Floor of a pallet shuttle, carrying about 25 kg of batteries and electrics; the drives shed heat into it. Origin: chassis middle, upper face; points are x/y.

Two cross members above have M5 threads at 0/±402.5 and ±200/±402.5.

M5 from above: -171, -146, -17, 8/-345.5; -171, -134, -17, 20/-90.5; -259, 27/120, 260; -200/16, 86.
M5 from below, flush: -163/0, -120/86, 40/86, 110/-86.
M4 from above: -119/±27; -74, -6/0; 92, 130/±34; 32/-23, 31; 166/-91, -145, -173, -317; 130/280, 344; 107, 171/76; 125/-128, -292; 104, 146/113, 257.

Moving neighbours: rails beyond x ±283; ties at y ±361 to ±371, down to 4 mm above the floor; a drive (x -224 to 106, y 277 to 377) and a bearing (x 26 to 106, y -377 to -345), both sinking 24 mm below it; their shaft (25 mm thick, x 66, y -437 to 437), turning down to 3 mm above the floor, with keys from y ±412 outward that reach down to its upper face; chains and sprockets beyond y ±416, sinking 22 mm below it.

120 a year.

A single sheet of 5 mm S235, laser-cut and bent, does this. At 5 mm the sheet takes M4 and M5 threads directly, so no nuts hang below, and it spreads the drives' heat.

The tray is 562 mm wide, which leaves 2 mm to the moving rail on each side. Both long edges are bent up 25 mm above the floor for stiffness. These rims stop at y ±350, because the ties come down to 4 mm above the floor from y 361 on; the corners beyond are cut away.

Two openings let the moving parts through: 346 x 104 mm for the drive and 92 x 38 mm for the bearing, each with at least 1 mm to spare. The screws into the cross members and the four from below are countersunk, so the underside stays flat. The ends stop at y ±413, 3 mm short of the chains, and each end edge also has a small notch for the shaft's key.

The part in CadQuery (millimetres):

```python
"""Floor tray."""

from math import cos, radians, sin
import cadquery as cq

CLEAR = {3: 3.4, 4: 4.5, 5: 5.5, 6: 6.6, 8: 9, 10: 11}
SUNK_HEAD = {4: (9, 2.5, 2.5), 5: (11.2, 3.1, 3), 6: (13.4, 3.7, 4), 8: (17.9, 4.95, 5)}
SIDES = (1, -1)
MEMBER_Y = 395
MEMBER_T = 15
MEMBER_MIDDLE, MEMBER_OUT = MEMBER_Y + MEMBER_T / 2, MEMBER_Y + MEMBER_T
TRAY_T, TRAY_X, TRAY_RIM, TRAY_RIM_Y, TRAY_BEND = 5, 281, 30, 350, 5
TRAY_SCREW_X = (-200, 0, 200)
CROSS_SHAFT_X = 66
MODULE = 3
GEAR_TEETH = 34
GEAR_STEP = MODULE * GEAR_TEETH
GEAR_U = [(k - 2.5) * GEAR_STEP for k in range(6)]
LINK_Y = GEAR_U[3]
STAND_X = -222
BATTERY_X, BATTERY_Y, BATTERY = (-196, -42), -218, (150, 235, 118)  # two modules; the left one slides to where the right one stood, and lifts out
BATTERY_EARS = [(x, k * (BATTERY[1] / 2 + 10)) for x, k in ((25, -1), (50, -1), (25, 1), (62, 1))]
BATTERY_SCREWS = [(x + a, BATTERY_Y + b) for x in BATTERY_X for a, b in BATTERY_EARS]
ON_TRAY = {"Fuse holder": (-119, 0, 66, 40, 50, 0), "Isolator": (-40, 0, 50, 54, 50, -90), "Contactor": (130, 0, 50, 54, 50, 0),
           "Precharge relay": (92, 0, 18, 54, 50, 0), "Control fuse": (32, 4, 30, 40, 50, 0), "Link fuse": (166, -118, 34, 40, 45, 0),
           "Brake chopper": (166, -245, 34, 130, 45, 0), "Brake relay": (130, 312, 26, 50, 50, 0), "Shorting relay": (139, 76, 26, 50, 50, -90),
           "Lane drive": (125, -210, 40, 150, 100, 0), "Cross drive": (104, 185, 36, 130, 100, 0), "Lift drive": (146, 185, 36, 130, 100, 0)}
EAR = 14
PANEL = (-116, 190, 314, 164)
PANEL_MOUNTS = [(PANEL[0] + a * 143, PANEL[1] + b * 70) for a in SIDES for b in SIDES]
STAND_SCREWS = [(STAND_X + 22, LINK_Y + b * 35) for b in SIDES]
GUARD_POSTS = [(-163, 0), (-120, 86), (40, 86), (110, -86)]


def polar(r, angle):
    return r * cos(radians(angle)), r * sin(radians(angle))


def pair(at, du=0, dv=0):
    return [(at[0] + k * du, at[1] + k * dv) for k in SIDES]


def ears(device):
    x, y, _, length, _, turn = device
    return pair((x, y), *polar((length + EAR) / 2, 90 + turn))


TRAY_SCREWS = [(x, e * MEMBER_MIDDLE) for e in SIDES for x in TRAY_SCREW_X]
TRAY_THREADS = {5: BATTERY_SCREWS + PANEL_MOUNTS + STAND_SCREWS, 4: [p for device in ON_TRAY.values() for p in ears(device)]}


def make_floor_tray():
    """z = 0 is its upper face. The openings let the moving drive and bearing sink through the floor."""
    rim, end = TRAY_RIM - TRAY_T, MEMBER_OUT + 3
    underside = cq.Workplane("XY", origin=(0, 0, -TRAY_T))

    # bent sheet
    inside = (
        cq.Workplane("XY")
        .box(2 * (TRAY_X - TRAY_T), 2 * end, rim, centered=(True, True, False))
        .edges("|Y and <Z")
        .fillet(TRAY_BEND)
    )
    tray = (
        underside.box(2 * TRAY_X, 2 * end, TRAY_RIM, centered=(True, True, False))
        .edges("|Y and <Z")
        .fillet(TRAY_BEND + TRAY_T)
        .cut(inside)
    )

    # corners and openings
    tray = tray.cut(
        underside.rarray(2 * TRAY_X, 2 * end, 2, 2)
        .rect(4 * (TRAY_T + TRAY_BEND), 2 * (end - TRAY_RIM_Y))
        .extrude(TRAY_RIM)
    )
    for width, height, radius, places in (
        (346, 104, 6, [(-60, 326)]),
        (92, 38, 6, [(CROSS_SHAFT_X, -359)]),
        (30, 12, 3, pair((CROSS_SHAFT_X, 0), dv=end)),
    ):
        tray = tray.cut(
            underside.pushPoints(places)
            .rect(width, height)
            .extrude(TRAY_RIM)
            .edges("|Z")
            .fillet(radius)
        )

    # countersunk from below, where the local y runs along -y
    below = cq.Workplane(cq.Plane(origin=(0, 0, -TRAY_T), xDir=(1, 0, 0), normal=(0, 0, -1)))
    tray = (
        tray.copyWorkplane(below)
        .pushPoints([(x, -y) for x, y in TRAY_SCREWS + GUARD_POSTS])
        .cskHole(CLEAR[5], SUNK_HEAD[5][0], 90)
    )
    for size, points in TRAY_THREADS.items():
        tray = tray.copyWorkplane(cq.Workplane("XY")).pushPoints(points).hole(size)
    return tray


result = make_floor_tray()
```
